This part joins a 16 mm rotor-arm tube to its sprung hinge on a folding aircraft. With the arm open, the datum is the pivot, x outward and z up. Two bushes, 7 mm outside with 1 mm flanges, turn on a 5 mm pin between cheeks 28.2 mm apart. Between the bushes sits a torsion spring, 20 mm across and 19.4 mm wide, whose 12.5 mm leg lies along x and pushes up. The tube's axis is at z = 8, from x = 18 outward, and a separate cap 30 mm wide closes over it. A rubber stop, 25 mm wide, has its top at z = 14 from x = -21.2 to -13.2, and takes about 1,000 N. Two latch hooks, 4 mm thick and 19.8 mm apart, pivot at x = -12.5, z = -20; they must catch near x = -11, z = 0 with 900 N each. Three motor leads with 5 mm plugs pass into the tube through a silicone grommet, 10 mm outside, 8 mm inside and 5 mm long, which is pressed into this part. Folded, the launch tube's wall is 21 mm from the pivot in z. Sixty are needed a year.

Stop, latch, spring and tube all meet here, so the part is milled from one block of 7075-T6 and anodised, because the hooks ride on it.

It is 26 mm wide, which with the two flanges fits the hinge. A 20 mm slot for the spring leaves two 3 mm cheeks. Their lower edges are cams of 14 mm radius that hold the hooks off until the arm is open. A step at z = 0 then lets them drop in.

The spring's leg bears on the slot's roof at z = 10. Nearer the pivot the roof rises to z = 14, clear of the coils.

A tail 4 mm thick lands on the rubber. Its root has a 3 mm radius that ends 0.2 mm short of the block. An 8 mm notch through the tail and a 10 mm hole let the leads in.

The tube lies in a half-round seat 22 mm long, with four M2.5 threads for the cap. The top, at z = 18, stays inside the launch tube.

The model, in CadQuery:

```python
"""Arm socket. Two cam cheeks round the spring, a forked tail that lands on the buffer, and the tube's seat."""

import math

import cadquery as cq
from cadquery.selectors import BoxSelector, NearestToPointSelector

LEAD_IN = 0.4  # on the outer mouths of the bushes' bores
SOCKET_W = 26
FORK_W = 20
BUSH_D = 7
WIRE_D = 2
COIL_R = 9
TUBE_Z, SOCKET_TOP, SOCKET_TAIL, SOCKET_BACK, TAIL_Z = 8, 18, -20.5, -10, 14
TAIL_FILLET = 3  # the tail's root takes the shock of opening; the radius ends short of the buffer
WIRE_NOTCH_W, WIRE_NOTCH_END = 8, 0
FORK_END, FORK_R, LEG_SEAT_X = 16, 3, 8
WIRE_HOLE_D = 10
WIRE_HOLE_Z = 10.5
CLAMP_START, CLAMP_END, CLAMP_W, CLAMP_GAP = 18, 40, 30, 0.6
CLAMP_SCREW_Y, CLAMP_SCREW_PITCH, EAR_T, BELLY_W, BELLY = 11.5, 13, 5.5, 16, 10
CLAMP_MID = (CLAMP_START + CLAMP_END) / 2
CLAMP_SCREWS = [(CLAMP_MID + i * CLAMP_SCREW_PITCH / 2, j * CLAMP_SCREW_Y) for i in (-1, 1) for j in (-1, 1)]
CAM_R, CAM_FILLET = 14, 1.1
TUBE_D = 16


def mouths(part, diameter, width):
    """The edges where a bore along y leaves the two outer faces."""
    return part.edges("%CIRCLE").filter(
        lambda e: abs(2 * e.radius() - diameter) < 0.01 and abs(2 * abs(e.Center().y) - width) < 0.01
    )


def fork_slot(end, top, depth):
    """A round-cornered slot between the cheeks, open at the back, from top down."""
    return (
        cq.Workplane("XY", origin=(end - 1.5 * FORK_END, 0, top))
        .rect(3 * FORK_END, FORK_W)
        .extrude(-depth)
        .edges("|Z")
        .fillet(FORK_R)
    )


split, low = TUBE_Z - CLAMP_GAP / 2, TUBE_Z - BELLY

part = (
    cq.Workplane("XZ")
    .moveTo(-CAM_R, 0)
    .lineTo(SOCKET_BACK, 0)
    .lineTo(SOCKET_BACK, TAIL_Z)
    .lineTo(SOCKET_TAIL, TAIL_Z)
    .lineTo(SOCKET_TAIL, SOCKET_TOP)
    .lineTo(CLAMP_START, SOCKET_TOP)
    .lineTo(CLAMP_START, low)
    .lineTo(math.sqrt(CAM_R**2 - low**2), low)
    .threePointArc((0, -CAM_R), (-CAM_R, 0))
    .close()
    .extrude(SOCKET_W / 2, both=True)
)
part = part.edges("|Y").edges(NearestToPointSelector((SOCKET_BACK, 0, 0))).fillet(CAM_FILLET)
part = part.edges("|Y").edges(NearestToPointSelector((SOCKET_BACK, 0, TAIL_Z))).fillet(TAIL_FILLET)
part = part.edges("|Y").edges(NearestToPointSelector((CAM_R, 0, low))).fillet(4.1)
part = part.edges("|Y").edges(NearestToPointSelector((SOCKET_TAIL, 0, TAIL_Z))).fillet(1)
part = part.edges("|Y").edges(NearestToPointSelector((SOCKET_TAIL, 0, SOCKET_TOP))).chamfer(2.5)
part = part.cut(cq.Workplane("XZ").circle(BUSH_D / 2).extrude(SOCKET_W, both=True))
part = mouths(part, BUSH_D, SOCKET_W).chamfer(LEAD_IN)

ears = cq.Workplane("XY", origin=(CLAMP_START, 0, split - EAR_T)).box(
    CLAMP_END - CLAMP_START, CLAMP_W, EAR_T, centered=(False, True, False)
)
belly_plane = cq.Workplane("XY", origin=(FORK_END, 0, low))
belly = (
    belly_plane.box(CLAMP_START - FORK_END, SOCKET_W, split - low, centered=(False, True, False))
    .union(belly_plane.box(CLAMP_END - FORK_END, BELLY_W, split - low, centered=(False, True, False), combine=False))
    .edges("|Z")
    .edges(BoxSelector((CLAMP_START - 0.01, -FORK_W / 2, low), (CLAMP_START + 0.01, FORK_W / 2, split)))
    .fillet(FORK_R + 0.1)
)
part = part.union(ears).union(belly)

# the fork; the spring's leg bears on its roof
part = part.cut(fork_slot(FORK_END, COIL_R + WIRE_D / 2, 2 * CAM_R))
part = part.cut(fork_slot(LEG_SEAT_X, TAIL_Z, CAM_R))

# the motor leads come in through the tail
part = part.cut(
    cq.Workplane("XY")
    .center(WIRE_NOTCH_END + SOCKET_TAIL, 0)
    .slot2D(-2 * SOCKET_TAIL, WIRE_NOTCH_W)
    .extrude(SOCKET_TOP)
)
part = part.cut(
    cq.Workplane("YZ", origin=(CLAMP_START, 0, WIRE_HOLE_Z))
    .circle(WIRE_HOLE_D / 2)
    .extrude(SOCKET_TAIL - CLAMP_START)
)
part = part.cut(cq.Workplane("YZ", origin=(CLAMP_START, 0, TUBE_Z)).circle(TUBE_D / 2).extrude(CLAMP_END))
part = part.cut(cq.Workplane("XY").pushPoints(CLAMP_SCREWS).circle(2.5 / 2).extrude(SOCKET_TOP))

result = part
```
